- Limits the end float of a pump rotor; one sits at each end.
- Datum: outer face of the steel rotor plate, on the shaft axis.
- Shaft: 11.97 across, stainless.
- Ball bearing, 12 × 28 × 8, begins 2.35 from the datum. Its inner ring is about 17 across; the seal outside that must not be rubbed.
- Wanted float: 0.3 to 0.4 at each end.
- Light thrust only, up to 600 rpm in both directions; no lubricant, as a pump tube is close by.
- 4,000 a year.

With no lubricant allowed next to the tube, acetal is a good choice: it slides on steel dry. The gap of 2.35 mm less the wanted float gives 2 mm, a stock sheet thickness, and leaves 0.35. The float allows only 1.95 to 2.05 mm, though, and stock acetal sheet can be 0.1 mm out, so measure the sheets and cut only from those within that range.

The outside is 16 mm, 1 mm less than the inner ring. The play in the bore lets the washer sit 0.17 mm off centre, so at 17 mm its edge could reach that far over the seal and rub it; at 16 mm the washer always stays about 0.3 mm inside the edge of the inner ring. That ring turns with the shaft, so there is hardly any sliding. The bore of 12.3 mm drops over the shaft with 0.33 mm to spare.

A flat ring like this is laser-cut from sheet. It needs no tool and has no right or wrong side at assembly.

The model, in build123d:

```python
"""Thrust washer."""

from build123d import *

WASHER_D = 16  # off centre too, it stays clear of the bearing's seal
WASHER_T = 2
SHAFT_D = 12
UP = (Align.CENTER, Align.CENTER, Align.MIN)
CUT = Mode.SUBTRACT


def rod(d, z0, z1, at=((0, 0),), mode=Mode.ADD):
    """Cylinders along z in the open part."""
    with Locations(*[(x, y, min(z0, z1)) for x, y in at]):
        Cylinder(d / 2, abs(z1 - z0), align=UP, mode=mode)


with BuildPart() as washer:
    rod(WASHER_D, 0, WASHER_T)
    rod(SHAFT_D + 0.3, 0, WASHER_T, mode=CUT)

result = washer.part
```
